Four of these carry a cable tray behind a moving beam; 160 a year.

Take the beam's rear face as zero, with its underside as the level.
- The beam's foot has a flange that sticks out 25 mm behind it, 15 mm thick and level with the underside. It has two 6.6 mm holes for each bracket, 14 mm out and 28 mm apart.
- The tray is 140 mm wide, centred 265 mm out, with its floor on the same level. An M5 screw comes down through it 317 mm out.
- Share of tray, drag chain and cables: 100 N at the tray's middle. Sag under 1 mm.
- The beam starts and stops at 1 g.
- At most 30 mm may hang below the beam. Forward of the rear face its underside is flat and free.

All the faces to be joined lie on one level, so a straight bar under them is enough. It is sawn from 50.8 x 9.53 mm S235 flat bar, 395 mm long, with no bend or weld.

The bar reaches 335 mm out, to the tray's far edge, and 60 mm back under the beam. That heel presses up against the beam when the tray pulls down. With it the two M6 screws carry 100 x 325/74 = 440 N together.

Bending is worst at the screw holes: 100 N on 251 mm is 25 N m. The 38.8 mm of width left beside the two holes makes that 43 MPa. The tray's middle sags 0.9 mm at most.

The holes are tapped in the bar, two M6 and one M5. All screws then go in from above and nobody has to hold a nut under the beam. The bar hangs down 9.5 mm.

The part in build123d (millimetres):

```python
"""Tray bracket. Lies under the beam, screwed through its rear flange."""

from build123d import *

PLATE = 9.53
DOWN = (0, 0, -1)
BEAM_Y = 2115
BEAM_W = 180
TRAY_Y = 2560
TRAY_W = 140
TRAY_BAR_W, TRAY_BAR_HEEL, TRAY_BAR_BOLTS, TRAY_BOLT = 50.8, 60, [(x, 14) for x in (-14, 14)], 52
TRAY_BAR_REACH = TRAY_Y - BEAM_Y - BEAM_W


def way(point, direction):
    """A place at the point whose +z is the direction."""
    return Plane(origin=point, z_dir=direction).location


def block(x0, x1, y0, y1, z0, z1, mode=Mode.ADD):
    with Locations(((x0 + x1) / 2, (y0 + y1) / 2, (z0 + z1) / 2)):
        Box(abs(x1 - x0), abs(y1 - y0), abs(z1 - z0), mode=mode)


def boss(points, direction, d, length, mode=Mode.ADD):
    with Locations(*[way(p, direction) for p in points]):
        Cylinder(d / 2, length, align=(Align.CENTER, Align.CENTER, Align.MIN), mode=mode)


def drill(points, direction, d, depth):
    boss(points, direction, d, depth, Mode.SUBTRACT)


with BuildPart() as bracket:
    block(-TRAY_BAR_W / 2, TRAY_BAR_W / 2, -TRAY_BAR_HEEL, TRAY_BAR_REACH + TRAY_W / 2, -PLATE, 0)
    drill([(x, y, 0) for x, y in TRAY_BAR_BOLTS], DOWN, 6, PLATE)
    drill([(0, TRAY_BAR_REACH + TRAY_BOLT, 0)], DOWN, 5, PLATE)

result = bracket.part
```
